Two small circuit boards ride on the outside of a wearer's thigh, where hands, clothes and door frames brush past. This part lies between them and the flat face of the thigh link and guards their long edges. The link has four M3 threads on its centreline at 0, 48, 64 and 112 mm, measured downward from the top one. Board pillars 10 mm high screw into them through this part, with 6 mm studs that also clamp it. The upper board is 56 mm long and 52 mm wide, centred at 24 mm; the lower is 56 × 26 mm, centred at 88 mm. Boards are 1.6 mm thick. A knee plate begins 29 mm below the lowest thread. It carries only the boards; four are needed a year, as light as practical.

The pillars already hold the boards, so the tray only has to be a thin channel trapped beneath them.

It is 1.5 mm 5052-H32, laser-cut flat and bent up along both sides with a 1.5 mm inside radius. This alloy bends that tightly, and 1.5 mm leaves 4.5 mm of each stud in the link.

The channel is 60 mm wide, which clears the wider board by 2.5 mm on each side. Its walls are 16 mm high and end 2.9 mm above the boards' top faces, so a knock from the side meets metal before a board's edge. Plugs and leads still stand higher. At 138 mm long it covers both boards and stops 22 mm short of the knee plate.

Four 3.4 mm holes take the studs. Windows of 36 × 40 and 36 × 22 mm lie under the boards between their pillars and save about 9 g. Wall corners are rounded 4 mm and all edges tumbled, because sleeves and cables rub there.

The part in FreeCAD (millimetres):

```python
"""Board tray. Its floor lies on z = 0; x runs up the thigh, from 50 mm below the link's top thread.

THIGH_SLAVE_Z (upper board), THIGH_AMP_Z (lower board) and TRAY_Z (the tray's middle, x = 0) are heights above the ground.
"""

import FreeCAD as App
import Part
from FreeCAD import Vector

CLEAR = {3: 3.4, 4: 4.5, 5: 5.5, 6: 6.6}  # ISO 273 medium
THIGH_SLAVE_Z = 712
THIGH_AMP_Z = 648
TRAY_L, TRAY_W, TRAY_H, TRAY_T, TRAY_R, TRAY_CORNER, TRAY_Z = 138, 60, 16, 1.5, 1.5, 4, 686
TRAY_WINDOWS = {THIGH_SLAVE_Z: (36, 40), THIGH_AMP_Z: (36, 22)}  # under the two boards
LEG_BOARD_HOLES = [(-24, 0), (24, 0)]


def trough(width, bottom, radius):
    """A block up to the tray's rim, with its long bottom edges rounded."""
    box = Part.makeBox(TRAY_L, width, TRAY_H - bottom, Vector(-TRAY_L / 2, -width / 2, bottom))
    edges = [e for e in box.Edges
             if abs(e.Length - TRAY_L) < 1e-6 and abs(e.CenterOfMass.z - bottom) < 1e-6]
    return box.makeFillet(radius, edges)


def window(x, length, width):
    """A cutter through the floor, with rounded corners."""
    box = Part.makeBox(length, width, TRAY_T, Vector(x - length / 2, -width / 2, 0))
    return box.makeFillet(TRAY_CORNER, [e for e in box.Edges if abs(e.Length - TRAY_T) < 1e-6])


def board_holes(*heights):
    return [z + x for z in heights for x, _ in LEG_BOARD_HOLES]


tray = trough(TRAY_W, 0, TRAY_R + TRAY_T).cut(trough(TRAY_W - 2 * TRAY_T, TRAY_T, TRAY_R))

# upper corners of the side walls
corners = [e for e in tray.Edges
           if abs(e.Length - TRAY_T) < 1e-6 and abs(e.CenterOfMass.z - TRAY_H) < 1e-6]
tray = tray.makeFillet(TRAY_CORNER, corners)

cutters = [window(z - TRAY_Z, *size) for z, size in TRAY_WINDOWS.items()]
cutters += [Part.makeCylinder(CLEAR[3] / 2, TRAY_T, Vector(z - TRAY_Z, 0, 0))
            for z in board_holes(THIGH_SLAVE_Z, THIGH_AMP_Z)]
result = tray.cut(cutters)
Part.show(result)
```
